Behind the right side door of an outdoor charging column, a panel carries three exhaust fans and must lead their 1,000 m³/h to door louvres that stretch from 143 to 1,504 mm above the ground. It stands on six M4 bushes, 36 long, on the door's inner face, in two rows 244 apart centred 257 behind the cabinet's front face, at heights of 175, 825 and 1,475; it has room from 120 to 398 behind that face and from 128 to 1,620 in height, and a 6 thick mat covers the louvres. The fans, 200 square, 51 deep and about 2 kg each, have a bore of 192 and screw holes at 170 x 170, sit at heights of 950, 1,170 and 1,390, and must come off from the cabinet's side with the panel in place; we build 1,000 columns a year with one panel each.

The fans cover only the upper half of the louvres, so the panel has to form a box in which air can spread. I fold a pan, 268 x 1,380, from 2 mm galvanised sheet. On the 36 mm bushes its plate leaves 30 free in front of the mat, behind all the louvres.

The four rims close the box at its sides. They end 0.5 short of the door's skin, so the panel seats on its bushes and not on its edges.

Three holes of 192 match the fans' bores. Nobody can hold a nut inside the box once the panel is on the door, so the twelve fan screws go into M4 threads cut in the sheet. Six holes of 4.5 take the panel's own screws. These share 3 x 2 x 9.81 = 59 N of fans and 6.2 x 9.81 = 61 N of the panel itself, 120 N in all or about 20 N each.

Laser and brake make the pan without a tool of its own.

CAD program (CadQuery, mm):

```python
"""Fan panel.

The origin is the middle of the plate's fan side: 825 above the ground and 257 behind the cabinet's front face.
x runs to the cabinet's back, y up and z toward the door.
"""

import cadquery as cq

PAN_WIDE = 268
PAN_T = 2
PAN_Z = (135, 1515)
PLENUM_DEEP = 36
EXHAUST_FAN = 200
EXHAUST_HOLES = 170
EXHAUST_Z = (950, 1170, 1390)


def grid(wide, high):
    """The corners of a rectangle, or the ends of a line, about the origin."""
    return [(x, y) for x in sorted({-wide / 2, wide / 2}) for y in sorted({-high / 2, high / 2})]


def channel(wide, long, rim, t):
    """A sheet along y with its two long sides bent up; the inside radius is one thickness."""
    centered = (True, True, False)
    inside = (
        cq.Workplane("XY")
        .box(wide - 2 * t, long, rim, centered=centered)
        .edges("|Y and <Z")
        .fillet(t)
        .translate((0, 0, t))
    )
    return (
        cq.Workplane("XY")
        .box(wide, long, rim, centered=centered)
        .edges("|Y and <Z")
        .fillet(2 * t)
        .cut(inside)
    )


def pan(wide, high, rim, t):
    """A sheet with four rims that rise along z."""
    ends = channel(high, wide - 4 * t, rim, t).rotate((0, 0, 0), (0, 0, 1), 90)
    return channel(wide, high - 4 * t, rim, t).union(ends)


PAN_MIDDLE, PAN_HIGH = sum(PAN_Z) / 2, PAN_Z[1] - PAN_Z[0]
PAN_HOLES = grid(PAN_WIDE - 24, 1300) + grid(PAN_WIDE - 24, 0)
FAN_SPOTS = [(0, z - PAN_MIDDLE) for z in EXHAUST_Z]
FAN_HOLES = [(x, y + dy) for x, dy in grid(EXHAUST_HOLES, EXHAUST_HOLES) for _, y in FAN_SPOTS]

result = (
    pan(PAN_WIDE, PAN_HIGH, PLENUM_DEEP + PAN_T - 0.5, PAN_T)
    .pushPoints(FAN_SPOTS)
    .circle((EXHAUST_FAN - 8) / 2)
    .cutBlind(PAN_T)
    .pushPoints(FAN_HOLES)
    .circle(4 / 2)
    .cutBlind(PAN_T)
    .pushPoints(PAN_HOLES)
    .circle(4.5 / 2)
    .cutBlind(PAN_T)
)
```
